- Closes the lower end of a U-shaped sheet column and bolts it to a cart's tray. It is welded in.
- Datum: middle of the line between the column's flange tips; X toward the web.
- Column: inside of the web at X 77, insides of the flanges at Y ±79.5, inner corners of radius 27 mm, sheet 3 mm.
- Tray and ballast below: M8 threads at X 22, Y ±55. The screws come from above.
- A cart that stays in one place gets an M12 floor bolt at X 56, Y 0, through the same plate.
- Load: the column may pull up with 800 N, on the two screws or on the floor bolt alone.
- 200 a year; coated after welding.

The floor bolt loads the plate hardest. It sits 21 mm from the web, so a pull of 800 N bends the plate by 800 × 21 = 16,800 N mm. Over a strip 42 mm wide and 8 mm thick that is about 38 MPa, low for S235.

The plate is laser-cut flat, with no bends. It is pushed against the web for its position and keeps 0.5 mm to each flange, so that it drops in despite bending tolerance and the welds still close the gap. Its two corners have a radius of 28 mm, a little more than the column's 27, so they can't hold it off the web. The free edge lies 4 mm inside the flange tips. The holes are plain clearance holes, 9 mm and 13.5 mm.

CAD program (OpenSCAD, mm):

```openscad
// Column foot.

$fn = 96;

CORNER_R = 30;
COLUMN_W = 80;
COLUMN_D = 165;
COLUMN_T = 3;
END_PLATE_T = 8;
FOOT_SCREWS = [[22, -55], [22, 55]];
FOOT_SCREW_CLEARANCE = 9;  // M8
ANCHOR_X = 56;  // a bolt into the floor can go down through each column's foot
ANCHOR_CLEARANCE = 13.5;  // M12
WELD_GAP = 0.5;
eps = 0.01;

module drill(places, d, depth) {
    for (p = places)
        translate([p[0], p[1], -eps])
            cylinder(d = d, h = depth + 2 * eps);
}

// It is pushed against the column's web, and has room between the flanges.
module column_plate() {
    x = COLUMN_W - COLUMN_T;
    y = COLUMN_D / 2 - COLUMN_T - WELD_GAP;
    r = CORNER_R - COLUMN_T + 1;
    hull() {
        translate([4, -y])
            square([x - r - 4, 2 * y]);
        for (side = [-1, 1])
            translate([x - r, side * (y - r)])
                circle(r);
    }
}

difference() {
    linear_extrude(END_PLATE_T)
        column_plate();
    drill(FOOT_SCREWS, FOOT_SCREW_CLEARANCE, END_PLATE_T);
    drill([[ANCHOR_X, 0]], ANCHOR_CLEARANCE, END_PLATE_T);
}
```
